We need the shelf that carries two circuit boards over the drive motors of a small transport robot. Datum: centre of its underside, x aft, z up.

- Bulkheads: inner faces at x ±106.1. M4 screws come through them at y ±140, z 14.
- Control board: M3 at (±45, ±45). Computer: M3 at (10 ±36, 88 ±24). Both lie at z 8 and are changed from above.
- Two wheel guards bolt on from below with M4 at (±85, ±148). Each has an upright wall at y 158.1, whose bend starts at 156.1.
- Rubber buffers for the suspension hang under the guards at (-45, ±148), with M4 screws from above. Each can push up with 180 N.

Indoors, some dust, constant vibration. 300 a year.

The shelf has to span 212 mm, hold small boards and take a knock near each side edge. Bent 5052 sheet of 1.9 mm does this without tooling.

It is a channel. Its flat floor spans the 212 mm alone, and is stiff enough for the boards: 5 N across its middle bends it by 0.08 mm. The two 22 mm lips run along the bulkheads, where they stiffen the floor's ends and give the bulkhead screws something to hold. Their holes lie 14 mm up, clear of the bend and 8 mm below the lip's edge. They are 5.4 mm, for clinch nuts, so the screws go in without a spanner behind the lips.

The sheet ends at y ±156, just before the guards' bends begin, so the guards lie flat against it. Each guard's upright wall then helps to carry the buffer's 180 N beside the free edge. The buffer screws get 4.5 mm clearance holes, and the guard screws more clinch nuts. Eight 4.2 mm holes take clinched M3 standoffs, so the boards unscrew from above.

CAD program (FreeCAD, mm):

```python
"""Electronics tray. Spans the bulkheads over the motors, and carries the wheel guards and the arms' upper buffers."""

import FreeCAD as App
import Part
from FreeCAD import Vector

SHEET, SHEET_BEND = 1.9, 2
CLEAR = {3: 3.4, 4: 4.5, 5: 5.5, 6: 6.6}  # ISO 273 clearance holes
CLINCH = {3: 4.2, 4: 5.4, 5: 6.4}  # holes for self-clinching nuts and standoffs
SIDES = (-1, 1)


def pair(x, y):
    return [(x, -y), (x, y)]


def four(x, y, at=(0, 0)):
    return [(at[0] + i * x, at[1] + j * y) for i in SIDES for j in SIDES]


STEP_X = 108
RACK_Z, RACK_LIP, RACK_SCREW_Y, RACK_SCREW_Z = 130, 22, 140, 144
ARM_S = 148
BUFFERS = pair(-45, ARM_S)
WHEEL_GUARD_SCREWS = four(85, ARM_S)
RACK_HALF = 156
CONTROL_AT = (0, 0)
CONTROL_HOLES = four(45, 45, CONTROL_AT)
COMPUTER_AT = (10, 88)
COMPUTER_HOLES = four(36, 24, COMPUTER_AT)
RACK_BOARD_SCREWS = CONTROL_HOLES + COMPUTER_HOLES


def rounded_block(half_width, bottom, r):
    """A block as long as the tray, with its two long bottom edges rounded."""
    block = Part.makeBox(2 * half_width, 2 * RACK_HALF, RACK_LIP, Vector(-half_width, -RACK_HALF, bottom))
    edges = [e for e in block.Edges if e.BoundBox.YLength > RACK_HALF and e.CenterOfMass.z < bottom + 0.01]
    return block.makeFillet(r, edges)


def holes(points, diameter):
    """Drills down through the floor of the tray."""
    return [Part.makeCylinder(diameter / 2, SHEET + 2, Vector(x, y, -1)) for x, y in points]


half = STEP_X - SHEET
tray = rounded_block(half, 0, SHEET_BEND + SHEET).cut(rounded_block(half - SHEET, SHEET, SHEET_BEND))

drills = holes(WHEEL_GUARD_SCREWS, CLINCH[4])
drills += holes(BUFFERS, CLEAR[4])
drills += holes(RACK_BOARD_SCREWS, CLINCH[3])
for s in SIDES:
    start = Vector(-half - 1, s * RACK_SCREW_Y, RACK_SCREW_Z - RACK_Z)
    drills.append(Part.makeCylinder(CLINCH[4] / 2, 2 * half + 2, start, Vector(1, 0, 0)))

result = tray.cut(drills).removeSplitter()
Part.show(result)
```
